On each of two slides in a machine, a pair of angular-contact bearings takes the ball screw's thrust, and something has to hold their outer rings in the housing. The rings are 32 mm across and stand 0.6 mm proud of the housing's face. The motor can pull with up to 4,320 N toward the open side. A lock nut turns with the screw just outside: 20 mm across for the first 5 mm from the rings, then 27.2 mm over its corners. Around the screw's axis there is room for 64 mm of width and 28 mm below. 240 a year.

A flat plate with a hole is enough: 4 mm steel, laser cut, tumbled and zinc plated. The steel is S700MC, because S235 is too weak, as the last sums show. It is 45 mm square, which fits the room below the axis with 5.5 mm to spare.

The bore is 28 mm. That overlaps the outer rings by 2 mm all round and leaves 4 mm around the turning nut. The thickness must stay under 5 mm, where the nut grows wider; 4 mm leaves 1 mm of air.

Because the rings stand proud, the plate never touches the housing, so its screws always clamp the bearings. Four M4 screws, on a 32 mm square, share the pull at 1,080 N each. Across the middle of the plate, only the two strips beside the bore resist bending, each 8.5 x 4 mm, with a section modulus of 45.3 mm³ together. On either side of that line two screws pull at 16 mm from it, and half the ring pushes back at 9.55 mm. That bends the plate to 2,160 x 6.45 / 45.3 = about 310 MPa. S235 yields at 235 MPa, so a plate of it would be a third over; S700MC yields at 700 MPa.

The screws also bend the plate as they are tightened, since only the rings stop it. At 1.2 N m each pulls with about 1,500 N, which holds the rings against the motor and puts about 430 MPa in the plate. The 3 N m usual for M4 would bend even S700MC for good, so the model's first line states 1.2 N m.

The model, in FreeCAD:

```python
"""Bearing retainer 170, of S700MC; its M4 screws are tightened to 1.2 N m. The screw's axis runs along x at z = 34; the face on the bearing rings lies at x = 60, the motor toward -x."""

import FreeCAD as App
import Part
from FreeCAD import Vector

BLOCK_U = (60, 86)
RETAINER_T = 4
# size 170: HGR20 rails, DIN 69051 nut of size 20, bearings 7002
axis = 34
retainer = 16
outer = 32
CLEARANCE = {4: 4.5}  # ISO 273
RIGHT = Vector(1, 0, 0)
SIDES = (-1, 1)

u = BLOCK_U[0]
low = u - RETAINER_T
across = 2 * retainer + 13

plate = Part.makeBox(RETAINER_T, across, across, Vector(low, -across / 2, axis - across / 2))
corners = [e for e in plate.Edges if abs(e.Length - RETAINER_T) < 1e-6]
plate = plate.makeFillet(5, corners)

bores = [Part.makeCylinder((outer - 4) / 2, RETAINER_T, Vector(low, 0, axis), RIGHT)]
for i in SIDES:
    for j in SIDES:
        retainer_screw = Vector(low, i * retainer, axis + j * retainer)
        bores.append(Part.makeCylinder(CLEARANCE[4] / 2, RETAINER_T, retainer_screw, RIGHT))

result = plate.cut(bores)
Part.show(result)
```
